- What it does: arches over the camera at a small quadcopter's nose, shields it from above and tilts with it.
- Datum: the tilt axis, which runs across the craft.
- It straddles two cheeks whose outer faces are 23.96 mm apart at the axis. They are 1.86 mm thick at the axis, rise 6.2 mm above it and have 2.2 mm holes on it.
- One M2 x 6 screw a side, with a 3.6 mm head, enters from outside and threads into the camera. It clamps with 100 N.
- The camera's side faces lie 10 mm from the middle, and its threads need at least 2 mm of screw.
- Craft are sold without a camera. The screws must then stay in place and the cap must keep its setting.
- 20,000 a year; 0 to 35 °C, with knocks.

With no camera to clamp against, the cap has to hold itself, so it is made as a spring: one polycarbonate moulding, an arch with two legs. The core fills the arch, and a slide a side forms a leg with its eye. The legs then spring off the core.

The legs stand 12 mm from the middle, just clear of the cheeks. Round each screw a flat face is moulded at 11.75 mm, 0.23 mm inside the cheek's face. Sprung on, it rubs and keeps the tilt. A cone round it leads it over the cheek's edge.

Each eye has a 2.2 mm hole with three small ribs that reach in to 1.9 mm. They hold the M2 screw by its crests but are too slight to act as a thread, so the screw can still clamp. A 4.2 mm collar carries the head, at 13.6 mm as moulded. Once clamped, the screw then enters the camera by 2.3 mm.

The program thins each eye to 13.3 mm before it adds that eye's collar. A cut that came after would take the collar off again, flush with the eye, so that the head there would sit 0.3 mm deeper and its screw enter by 2.6 mm.

The part in CadQuery (millimetres):

```python
"""Camera cap."""

import cadquery as cq

SIDES = (1, -1)
M2_CLEAR = 2.2
LEG_IN, LEG_OUT, EYE_OUT, EYE_R, KNEE = 12, 13.7, 13.3, 2.6, 6.4
EYE_PINCH = 0.25  # each eye's flat face is moulded that far inside its leg's inner face, so that the arch springs on and stays set over an empty bay
EYE_GRIP, EYE_RIB = 1.9, 0.5  # three crush ribs in the clearance hole keep the screw captive by its crests, and are too slight to act as a thread
COLLAR_D, COLLAR_OUT = 4.2, 13.6
CAP_REAR_X, CAP_FRONT_X = -3, 10
CAP_REAR = [(LEG_OUT, KNEE), (7.4, 12.7), (5.7, 13.2), (4.5, 15.7)], [(LEG_IN, 6.7), (6.8, 11.5), (4.8, 12.1), (3.7, 14.4)]
CAP_FRONT = [(LEG_OUT, KNEE), (7.9, 13), (5, 13.5), (3.5, 14.4)], [(LEG_IN, 6.7), (7.2, 11.8), (4.5, 12.3), (3.1, 13.1)]
CAP_PLAN = [(1.7, 3.1), (-0.1, 3.8), (-0.6, 6.9), (1.6, 9.2), (0.1, 12.8), (0.1, 15), (4.4, 15), (4.4, 13), (5, 11.9), (8, 10), (9.2, 6.6)]
CAP_LEG = [(-1.2, 2.2), (0.1, 3.4), (0.1, KNEE - 0.5), (4.4, KNEE - 0.5), (3.8, 3.6), (2.5, -0.6)]
CAP_STEP = [(-3, 1.9), (6, 4.9)]
CAP_PANEL, PANEL_SINK = [(-2, 7.9), (-2, 13.2), (3.7, 13.2), (4.4, 11.5), (7.3, 9.7), (7.7, 8.3)], 0.25  # the sunk field on each shoulder, from above
HOOD_BLEND = 2.5


def both_ways(half):
    """A whole outline from the half that lies at positive first coordinates."""
    return [*half, *((-a, b) for a, b in reversed(half))]


def both_sides(half):
    """A whole outline from the half that lies at positive second coordinates."""
    return [*half, *((a, -b) for a, b in reversed(half))]


def turned(profile):
    """A solid of revolution about z from (radius, z) points."""
    return cq.Workplane("XZ").polyline(profile).close().revolve(360, (0, 0, 0), (0, 1, 0))


def arch_section(outer, inner):
    """The arch's outline across the cap, with its hood blended into the shoulders."""
    points = [*both_ways([(LEG_OUT, -EYE_R - 1), *outer]), *reversed(both_ways([(LEG_IN, -EYE_R - 1), *inner]))]
    y, blend = outer[2]
    corners = cq.selectors.BoxSelector((-y - 0.1, blend - 0.1, -1), (y + 0.1, blend + 0.1, 1))
    return cq.Sketch().polygon([*points, points[0]]).vertices(corners).fillet(HOOD_BLEND)


def arch(sink=0):
    """The cap's hood and legs as one long arch, or that arch set lower."""
    rear = arch_section(*CAP_REAR)
    front = arch_section(*CAP_FRONT).moved(cq.Location(cq.Vector(0, 0, CAP_FRONT_X - CAP_REAR_X)))
    return cq.Workplane("YZ", origin=(CAP_REAR_X, 0, -sink)).placeSketch(rear, front).loft(ruled=True)


def eye_hole():
    ribs = (
        cq.Workplane("XZ")
        .polarArray((EYE_GRIP + EYE_RIB) / 2, 90, 360, 3)
        .circle(EYE_RIB / 2)
        .extrude(LEG_OUT + 1, both=True)
    )
    return cq.Workplane("XZ").circle(M2_CLEAR / 2).extrude(LEG_OUT, both=True).cut(ribs)


def make_cap():
    # the hood's outline from above, the legs' from the side
    hood = cq.Workplane("XY", origin=(0, 0, KNEE - 0.5)).polyline(both_sides(CAP_PLAN)).close().extrude(12)
    legs = cq.Workplane("XZ").polyline(CAP_LEG).close().extrude(CAP_PLAN[5][1], both=True)
    eyes = cq.Workplane("XZ").circle(EYE_R).extrude(CAP_PLAN[5][1], both=True)
    cap = arch().intersect(legs.union(eyes).union(hood))

    sunk_arch = arch(PANEL_SINK)
    collar = turned([(0, LEG_IN - EYE_PINCH), (EYE_R - 0.6, LEG_IN - EYE_PINCH), (EYE_R - 0.1, LEG_IN), (COLLAR_D / 2, LEG_IN), (COLLAR_D / 2, COLLAR_OUT), (0, COLLAR_OUT)])
    for side in SIDES:
        # a sunk field leaves a rim along the shoulder's top and front
        under = (
            cq.Workplane("YZ")
            .polyline([(side * LEG_IN, KNEE), (side * LEG_IN, KNEE + 1), (side * CAP_REAR[0][1][0], CAP_REAR[0][1][1] - 0.6), (side * CAP_REAR[0][1][0], KNEE)])
            .close()
            .extrude(CAP_FRONT_X, both=True)
        )
        panel = (
            cq.Workplane("XY", origin=(0, 0, KNEE))
            .polyline([(x, side * y) for x, y in CAP_PANEL])
            .close()
            .extrude(10)
            .cut(sunk_arch)
            .cut(under)
        )
        # the eye is thinned outside and gets a collar for the screw's head; inside, a cone leads its friction face onto the cheek
        # Plane XZ faces -y, hence the minus sign: each eye must be thinned before its own collar is added, or the cut takes the collar off again
        step = (
            cq.Workplane("XZ", origin=(0, side * EYE_OUT, 0))
            .polyline([*CAP_STEP, (CAP_STEP[1][0], -4), (CAP_STEP[0][0], -4)])
            .close()
            .extrude(-side)
        )
        cap = cap.cut(panel).cut(step).union(collar.rotate((0, 0, 0), (1, 0, 0), -90 * side))
    return cap.cut(eye_hole())


result = make_cap()
```
